The camera of a survey drone looks down through a removable belly hatch, which also carries it. Millimetres: x forward from a plane 2 ahead of the motor bases, y left, z up.

- Fill a flush opening, x -150 to -64, y ±50. The skin there is about 45 below z 0 on the centreline and 38 at y ±50.
- M3 threads near the corners: (-142, -42), (-72, -42), (-72, 42), (-132, 42). Each starts 3 inside the skin's outer face.
- Foam tape, 3 x 1.5, lies on a ledge round the opening, 6 wide and 2.0 inside the skin's outer face, and wants squeezing to 1.0.
- A camera cradle stands at z -33 on four 2.9 tapping screws at (-127, ±26) and (-86, ±26). Payload is 0.8 kg; a 5 g landing gives 39 N along x.
- A clear pane, 36 x 1.5, centres on x -106 with its outer face at z -41.5.
- A folded leg, 6 thick, comes to rest under the hatch at about x -70, z -59.
- IP54. 200 a year.

39 N on a cradle that stands clear of the skin tries to twist the panel, so stiffness decides the shape. The edge is 1 thick to sit flush over the tape. Inside the tape the panel grows to 1.7, and ribs run through the cradle's screw bosses and across both ends toward the corner screws.

Sintered PA12 suits a curved panel with bosses on one side and a ramp on the other. It also takes the tapping screws directly, in 2.3 holes.

The pane drops in from inside onto a ledge 2 wide round a 32 hole, so it cannot fall out. A solid ramp outside, as wide as the leg, takes the folded leg, and a short rib behind it leads that push into the panel.

One of the four screw positions stands off its corner, so the hatch goes on one way only and the camera is never reversed.

The part in build123d (millimetres):

```python
"""Payload hatch."""

import math
from functools import cache
from build123d import *

HALF_SPAN = 650
TAIL_X = -603  # the ground when it stands: tail, wingtips and feet end here
SKIN = 0.4
EDGE = 0.7  # half the thickness of every trailing edge
BOND = 0.1  # glue line
DRAFT = math.tan(math.radians(3))
ROOT_Y, KINK_Y, TIP_Y = 108, 330, 547
TIP_SKEW = 0.05  # the tip's inner edge runs outboard toward the tail
TIP_KINK, TIP_ROUND = (-390, 640), 3
BROW_X = -4
SHOULDER_X = -63
HINGE_ROOT_X, HINGE_SWEEP = -294, 8.5
WING_ROWS = {
    ROOT_Y: (-6, SHOULDER_X, -472, (31, 37, 35, 26, 16, 5.5), (24, 25, 23, 20, 16, 9)),
    KINK_Y: (14, -55, -448, (20, 24, 19.5, 12, 5.5, 2.4), (16, 18, 17.5, 15, 11, 6)),
    TIP_Y: (-146, -190, -483, (11, 14, 13.5, 11.5, 8, 4.5), (11, 14, 13.5, 11.5, 8, 4.5)),
}
BODY_ROWS = {
    0: (65, SHOULDER_X, TAIL_X, (53, 56, 52, 41, 30, 10), (42, 46, 44, 37, 29, 10)),
    27: (62.5, SHOULDER_X, -570, (50.5, 53.5, 49, 38, 26.5, 9), (40, 44, 41.5, 34, 26, 9.5)),
    54: (60, SHOULDER_X, -537.5, (44, 48, 44, 34, 23, 8), (35, 38, 36, 29.5, 23, 9.2)),
    81: (57.5, SHOULDER_X, -505, (35.5, 40.5, 38, 29, 19.5, 6.5), (28, 30, 28.5, 24, 19.5, 9)),
    ROOT_Y: (55, *WING_ROWS[ROOT_Y][1:]),
}
BROW = {0: (44, 38), 27: (40.5, 35), 54: (37, 32), 81: (33.5, 29), ROOT_Y: (30, 26)}  # heights at BROW_X, above and below
TIP_ROWS = {  # alike above and below
    TIP_Y: WING_ROWS[TIP_Y],
    582: (-255, -290, -521, (10, 13, 13.5, 13, 12, 8)),
    617: (-339, -368, -563, (7.5, 10, 11, 11, 10.5, 8)),
    652: (-423, -445, -607, (3, 3.5, 3.5, 3.5, 3.5, 3)),
}
WALL = 1.0  # sintered covers
SEAM = 0.3
HATCH_R = 5
BOSS_DROP = 3
FIELD = 1.7
CAMERA_X = -106  # a little ahead of the centre of gravity, so that a heavier payload adds to the margin
BELLY = (CAMERA_X - 44, CAMERA_X + 42, -50, 50)  # payload hatch
BELLY_SCREWS = [(CAMERA_X + x, y) for x, y in ((-36, -42), (34, -42), (34, 42), (-26, 42))]  # one stands off its corner, so that the hatch fits one way only
LEG_RAMP = [(20, -42.7), (20, -44.7), (33, -59.35), (38, -59.45), (40, -41.5)]  # ahead of the camera, and height
LEG_T = 6
PANE_D = 36
PANE_T = 1.5
PANE_Z = -41.5
CRADLE_Z = -33
CRADLE_SCREWS = [(CAMERA_X + x, y) for x in (-21, 20) for y in (-26, 26)]


def spot(at, z_dir=(0, 0, 1), x_dir=None):
    return Location(Plane(origin=at, x_dir=x_dir, z_dir=z_dir))


def block(x0, x1, y0, y1, z0, z1):
    return Solid.make_box(x1 - x0, y1 - y0, abs(z1 - z0), Plane((x0, y0, min(z0, z1))))


def rod(d, z0, z1, x=0, y=0):
    return Solid.make_cylinder(d / 2, abs(z1 - z0), Plane((x, y, min(z0, z1))))


def corners(x0, x1, y0, y1):
    return [(x0, y0), (x1, y0), (x1, y1), (x0, y1)]


def grown(points, by):
    """The polygon with every side moved out by so much."""
    ring = [Vector(p[0], p[1]) for p in points]
    turn = math.copysign(1, sum(a.cross(b).Z for a, b in zip(ring, ring[1:] + ring[:1])))
    normals = [(b - a).normalized().cross(Vector(0, 0, turn)) for a, b in zip(ring, ring[1:] + ring[:1])]
    moved = [p + (m + n) * (by / (1 + m.dot(n))) for p, m, n in zip(ring, normals[-1:] + normals, normals)]
    return [(p.X, p.Y) for p in moved]


def outline(points, radius=0, grow=0):
    """A flat face through the corners, each rounded by its own third number or by radius."""
    ring = [Vector(*p) for p in grown(points, grow)]
    runs = []
    for a, b, c, given in zip(ring[-1:] + ring, ring, ring[1:] + ring[:1], points):
        r, u, v = given[2] if len(given) > 2 else radius, (a - b).normalized(), (c - b).normalized()
        half = math.acos(u.dot(v)) / 2
        reach = r / math.tan(half)
        runs.append((b + u * reach, b + (u + v).normalized() * (r / math.sin(half) - r), b + v * reach) if r else (b,))
    edges = []
    for this, after in zip(runs, runs[1:] + runs[:1]):
        edges += [Edge.make_three_point_arc(*this)] if len(this) > 1 else []
        edges += [Edge.make_line(this[-1], after[0])] if (after[0] - this[-1]).length > 1e-6 else []
    return Face(Wire(edges))


def prism(face, z0, z1):
    return Solid.extrude(Pos(0, 0, z0) * face, (0, 0, z1 - z0))


def hinge_x(y):
    """Where the wing's rear wall meets the chord plane."""
    return HINGE_ROOT_X - (y - ROOT_Y) * math.tan(math.radians(HINGE_SWEEP))


def station(y, side, lean=0, skew=0):
    """Gives the points of a half section at span y; a station that ends a moulding leans by its draft."""
    return lambda x, h: Vector(x, y + lean * DRAFT * h + skew * (hinge_x(TIP_Y) - x), side * h)


def wing_station(y, side, inset):
    return {ROOT_Y: station(y - inset, side, -1), TIP_Y: station(y, side, 0, TIP_SKEW)}.get(y, station(y, side))


def bay_end(x):
    """The elevon bay's outer end."""
    return (x, station(TIP_Y, 1, 0, TIP_SKEW)(x, 0).Y)


def run(at, x0, x1, heights, slope0, slope1):
    """A smooth run from x0 aft to x1 through evenly spaced heights."""
    n = len(heights) - 1
    step = (x0 - x1) / n
    ways = [at(-step, slope * step) - at(0, 0) for slope in (slope0, slope1)]
    return Edge.make_spline([at(x0 - k * step, h) for k, h in enumerate(heights)], ways, parameters=list(range(n + 1)), scale=False)


def leading(at, x0, h0, x1, h1, slope):
    """The round nose of a section, from the leading edge to a shoulder that rises aft by slope."""
    reach = 0.55 * (x0 - x1)
    return Edge.make_bezier(at(x0, h0), at(x0, (h0 + h1) / 2), at(x1 + reach, h1 - slope * reach), at(x1, h1))


def runs(at, row, side, inset, split_x, sweep=1):
    """The front, middle and rear runs of a half section."""
    front, shoulder, trailing, *both = row
    h = [max(v - inset, -inset / 4) for v in (*both[0 if side > 0 else -1], EDGE)]
    step, last = (shoulder - split_x) / 4, (split_x - trailing - inset) / 2
    rise = 1.7 * (h[1] - h[0]) / step
    fall = ((h[4] - h[3]) / step * last + (h[5] - h[4]) / last * step) / (step + last)
    return [leading(at, front - inset * sweep, -inset / 2, shoulder, h[0], rise), run(at, shoulder, split_x, h[:5], rise, fall),
            run(at, split_x, trailing + inset, h[4:], fall, 0.8 * (h[6] - h[5]) / last)]


def closed(at, side, edges, inset, skirt):
    """Shuts a half section by a drafted rear wall and the parting. A room, or a tool's skirt, reaches past the parting."""
    start, end, below = edges[0] @ 0, edges[-1] @ 1, -(skirt or inset / 2)
    foot = at(end.X - DRAFT * (side * end.Z - below), below)
    lip = [Edge.make_line(at(start.X + DRAFT * skirt, below), start)] if skirt else []
    return Wire([*lip, *edges, Edge.make_line(end, foot), Edge.make_line(foot, (lip + edges)[0] @ 0)])


@cache
def wing_half(side, inset=0, skirt=0):
    """The left wing panel above (side 1) or below (-1) the parting, with its elevon bay still shut; with an inset, the room inside it."""
    sections = []
    for (y, row), sweep in zip(WING_ROWS.items(), (1, 1.1, 1.4)):
        at = wing_station(y, side, inset)
        sections.append(closed(at, side, runs(at, row, side, inset, hinge_x(y), sweep), inset, skirt))
    return Solid.make_loft(sections, ruled=True)


@cache
def tip_half(side, inset=0, skirt=0):
    """The left tip, with its round outer edge."""
    sections = []
    for y, row in TIP_ROWS.items():
        at, root = wing_station(y, side, inset), y == TIP_Y
        split_x = hinge_x(y) if root else row[1] + 0.58 * (row[2] - row[1])
        sections.append(closed(at, side, runs(at, row, side, inset, split_x, 1.4 if root else 2.4), inset, skirt))
    edge = Vector(TAIL_X - TIP_KINK[0], HALF_SPAN - TIP_KINK[1]).normalized()
    at = lambda inward, h: Vector(*TIP_KINK) - edge * 100 + Vector(-edge.Y, edge.X) * (inward + inset) + Vector(0, 0, side * h)
    top = 20  # a parabola rounds the edge
    flank = Edge.make_bezier(at(0, 0), at(0, top / 2 - inset * 0.7), at(top ** 2 / (2 * TIP_ROUND), top - inset * 1.4))
    rest = Wire.make_polygon([flank @ 1, at(-40, top), at(-40, -top), at(-DRAFT * top, -top), flank @ 0], close=False)
    return (Solid.make_loft(sections) - Solid.extrude(Face(Wire([flank, *rest.edges()])), edge * 400)).solid()


@cache
def body_half(side, inset=0, skirt=0):
    """The left half of the centre body; it runs on past the nose's seam, where it is trimmed."""
    sections, past = [], 12
    for y, row in BODY_ROWS.items():
        at = wing_station(y, side, inset)
        _, middle, rear = runs(at, row, side, inset, hinge_x(ROOT_Y))
        shoulder = middle @ 0
        brow = shoulder + (at(BROW_X, BROW[y][side < 0] - inset) - shoulder) * (1 + past / (BROW_X - SHOULDER_X))
        front = Edge.make_line(at(brow.X + DRAFT * side * brow.Z, -inset / 2), brow)
        sections.append(closed(at, side, [front, Edge.make_line(brow, shoulder), middle, rear], inset, skirt))
    return Solid.make_loft(sections)


def both_sides(left):
    return left.fuse(left.mirror(Plane.XZ))


@cache
def centre_half(side, inset=0):
    return both_sides(body_half(side, inset))


@cache
def skin_z(x, y, side=1):
    """Height of the skin."""
    halves = (body_half, wing_half) if abs(y) < ROOT_Y else (wing_half,) if abs(y) < bay_end(x)[1] else (tip_half,)
    plumb = Axis((x, max(abs(y), 0.01), 0), (0, 0, 1))
    return side * max(side * point.Z for half in halves for point, _ in half(side, 0).find_intersection_points(plumb))


def seat(x, y, side=1):
    """The place of an upright screw whose head bears on the skin."""
    return spot((x, y, round(skin_z(x, y, side), 1)), (0, 0, side), (1, 0, 0))


def layer(face, half, side, outer, inner):
    """A sheet under the face's outline that follows the skin between two depths."""
    return (prism(face, side * 0.5, side * 70) & half(side, outer)) - half(side, inner)


BELLY_SEATS = [seat(*p, -1) for p in BELLY_SCREWS]


def lid(points, half, side, seats, loaded=False):
    """A cover flush with the skin, with a level seat on a tapered boss for each screw; one that carries a load is thicker inside its gasket."""
    with BuildPart() as part:
        add(layer(outline(points, HATCH_R, -SEAM), half, side, 0, WALL))
        if loaded:
            add(layer(outline(points, 3, -5), half, side, WALL / 2, FIELD))
        add([place * turned([(0, -BOSS_DROP), (3, -BOSS_DROP), (3.8, -1), (3.8, 0), (0, 0)]) for place in seats])
        add([place * hole for place in seats for hole in (rod(6.2, 0, 3), rod(3.4, -BOSS_DROP, 0))], mode=Mode.SUBTRACT)
    return part.part


def turned(profile):
    """A round piece from its half section: radius and z."""
    with BuildPart() as part:
        with BuildSketch(Plane.XZ):
            Polygon(*profile, align=None)
        revolve(axis=Axis.Z)
    return part.part


plain = lid(corners(*BELLY), centre_half, -1, BELLY_SEATS, loaded=True)
with BuildPart() as part:
    add(plain)
    bosses = [rod(PANE_D + 4, -50, PANE_Z + PANE_T, CAMERA_X), *(rod(7, -50, CRADLE_Z, *p) for p in CRADLE_SCREWS)]
    add([boss & centre_half(-1, SKIN) for boss in bosses])
    with BuildSketch(Plane.XZ):  # the folded lower leg lies on this ramp
        Polygon(*((CAMERA_X + x, z) for x, z in LEG_RAMP), align=None)
    extrude(amount=LEG_T / 2, both=True)
    ribs = [Pos(CAMERA_X, 0) * rib for rib in (block(31, 34.5, -35, 35, -50, -34.5), block(-36.5, -34.5, -35, 35, -50, -35), block(19, 34, -LEG_T / 2, LEG_T / 2, -50, -38),
                                               *(block(-36, 34, y - 1, y + 1, -50, -35) for _, y in CRADLE_SCREWS[:2]))]  # lead the loads of ramp and payload to the corners
    add([rib & centre_half(-1, SKIN) for rib in ribs])
    add([rod(PANE_D - 4, -50, 0, CAMERA_X), rod(PANE_D + 2 * BOND, PANE_Z, 0, CAMERA_X)], mode=Mode.SUBTRACT)
    add([rod(2.3, CRADLE_Z - 8, CRADLE_Z, *p) for p in CRADLE_SCREWS], mode=Mode.SUBTRACT)

result = part.part
```
